Each of our electromagnets needs an end piece between its winding and the hub. The datum is the hub's flat seat, on the magnet's axis. A 41.95 core comes up through the middle, and a 3 mm dowel stands 4 proud, 25 off the axis. The winding starts 28 above the seat and is 100 across. It is wound on a tube of 50 outside and 44 inside, which starts at 26. A 5 mm lead and two thin ones leave on the side opposite the dowel. An end screw clamps the stack with 5 kN. Air has to reach the winding's end, which runs at up to 60 °C. Neighbouring magnets have the same piece; their axes meet yours at 60°, 85 below the seat. Stay at least 5 clear of the plane midway between. Non-magnetic, eighty a year.

The neighbours rule out a plain flange on the seat: at 108 across it would cross the mid-plane by 4. So I turn a nose and a flange in one piece of 6061. The nose widens from 58 to 76 over 22 mm, and the 6 mm flange then clears the plane by 6.7.

The flange covers the winding with 4 to spare all round. Its 29 milled slots, 3 wide, run from radius 39, just outside the nose, to 49, and open onto the copper. In place of a thirtieth, an 8 mm notch cut 18 deep lets the leads out.

The bore is 42.2 for the first 8 mm and 46 beyond. A 50.3 recess, 2 deep, takes the tube with room for glue. On the nose's face the clamp makes only about 4 MPa. A 3.3 hole over the dowel sets the notch's direction.

CAD program (CadQuery, mm):

```python
"""Inner cheek. Its nose seats on the hub at z = 0."""

import cadquery as cq

SEAT_AT = 85
WINDING_AT = 113
CORE_D = 42
CHEEK_D = 108
CHEEK_T = 6
CHEEK_BORE = CORE_D + 0.2  # slides over the core
NOSE_D, NOSE_ROOT_D = 58, 76
NOSE_L = WINDING_AT - CHEEK_T - SEAT_AT
NOSE_LAND, NOSE_BORE = 8, 46
SLOTS, SLOT_W = 30, 3
INNER_SLOT_R = (39, 49)
NOTCH_W, NOTCH_DEPTH = 8, 18  # lets the leads out
DOWEL_D = 3
DOWEL_L = 10
DOWEL_R = 25
DOWEL_PLAY = 0.3
FORMER_D = 50
FORMER_SEAT = 2
FORMER_PLAY = 0.3  # bond line
LEAD_IN = 0.5


def cheek_slots(reach):
    """The ring of radial slots, which lets air at the winding."""
    pitch = 360 / SLOTS
    # the slot at the notch is left out
    return (
        cq.Workplane("XY", origin=(0, 0, NOSE_L))
        .polarArray(sum(reach) / 2, 270 + pitch, 360 - 2 * pitch, SLOTS - 1)
        .slot2D(reach[1] - reach[0], SLOT_W)
        .extrude(CHEEK_T)
    )


top, seat = NOSE_L + CHEEK_T, (FORMER_D + FORMER_PLAY) / 2

# half section through (radius, z), lead-ins included
section = [
    (CHEEK_BORE / 2, LEAD_IN),
    (CHEEK_BORE / 2 + LEAD_IN, 0),
    (NOSE_D / 2, 0),
    (NOSE_ROOT_D / 2, NOSE_L),
    (CHEEK_D / 2 - LEAD_IN, NOSE_L),
    (CHEEK_D / 2, NOSE_L + LEAD_IN),
    (CHEEK_D / 2, top - LEAD_IN),
    (CHEEK_D / 2 - LEAD_IN, top),
    (seat + LEAD_IN, top),
    (seat, top - LEAD_IN),
    (seat, top - FORMER_SEAT),
    (NOSE_BORE / 2, top - FORMER_SEAT),
    (NOSE_BORE / 2, NOSE_LAND),
    (CHEEK_BORE / 2, NOSE_LAND),
]

notch = cq.Workplane("XY", origin=(0, -CHEEK_D / 2, top - NOTCH_DEPTH)).box(
    NOTCH_W, CHEEK_D, NOTCH_DEPTH, centered=(True, True, False)
)
dowel_hole = (
    cq.Workplane("XY", origin=(0, DOWEL_R, 0))
    .circle((DOWEL_D + DOWEL_PLAY) / 2)
    .extrude(DOWEL_L / 2 + 1)
)

cheek = (
    cq.Workplane("XZ")
    .polyline(section)
    .close()
    .revolve(360, (0, 0, 0), (0, 1, 0))
    .cut(cheek_slots(INNER_SLOT_R))
    .cut(notch)
    .cut(dowel_hole)
)

result = cheek
```
